Three columns carry an overhead track. Each has a hollow sloping base, off-centre under the column, and this part forms both flanks of it, facing along the track.

Measured from the column's axis at floor plate level, with "front" square to the track:
- the inner face stands on the floor plate 410 mm aside, from 780 mm in front to 320 mm behind;
- it meets the column's face 175 mm aside, 1,000 mm up, from 175 mm in front to 175 mm behind; the column's corners are rounded to 20 mm, so its face is flat only to 155 mm either way;
- front and rear plates join its sloping edges at their inner corners.

When the track drive pulls at its peak, the column thrusts 8.5 kN horizontally against the upper edge, in either direction. The joints are never opened. The two flanks of a base are mirror images. Yearly need: 180.

With 180 a year and two mirrored flanks, one blank for both is worth having. A flat plate with square edges all round can simply be turned over, so I put no bevel or mark on it that has a side.

The face leans 235 mm over 1,000, a slope length of 1,027 mm. At so steep an angle the thrust grows to 8.5 × 1,027/235 = 37 kN along the plate. A strip as wide as the upper edge, 350 mm, buckles at 57 kN when 10 mm thick and at 29 kN when 8 mm thick, so 10 mm it is, in S235.

The outline is a skewed trapezoid: 1,100 mm at the foot, its middle 230 mm in front of the column's, and 350 mm at the top. Laser cutting follows the skew at no extra cost. At the column the square upper edge stands 77° to the wall, which takes an ordinary fillet weld. At the column's rounded corners a gap of 8 mm, measured across the corner, stays open between column and plates; the welder fills it where the seams meet.

The part in CadQuery (millimetres):

```python
"""Side pyramid plate, drawn flat: x = 0 is the column's middle and -x the front, y runs up the slope from the foot, and the inner face is at z = 0 (at z = 10 on the flank where the plate is turned over)."""

import math
import cadquery as cq

PLATE = 10
BASE_L, BASE_W, BASE_H, BASE_SHIFT = 1100, 820, 1000, -230  # inside the plates
TUBE = 350
HALF = TUBE / 2
SPREAD = {"side": BASE_W / 2 - HALF}
SLANT = {kind: math.hypot(spread, BASE_H) for kind, spread in SPREAD.items()}

kind = "side"
length = BASE_L
shift = BASE_SHIFT

result = (
    cq.Workplane("XY")
    .polyline([(shift - length / 2, 0), (shift + length / 2, 0), (HALF, SLANT[kind]), (-HALF, SLANT[kind])])
    .close()
    .extrude(PLATE)
)
```
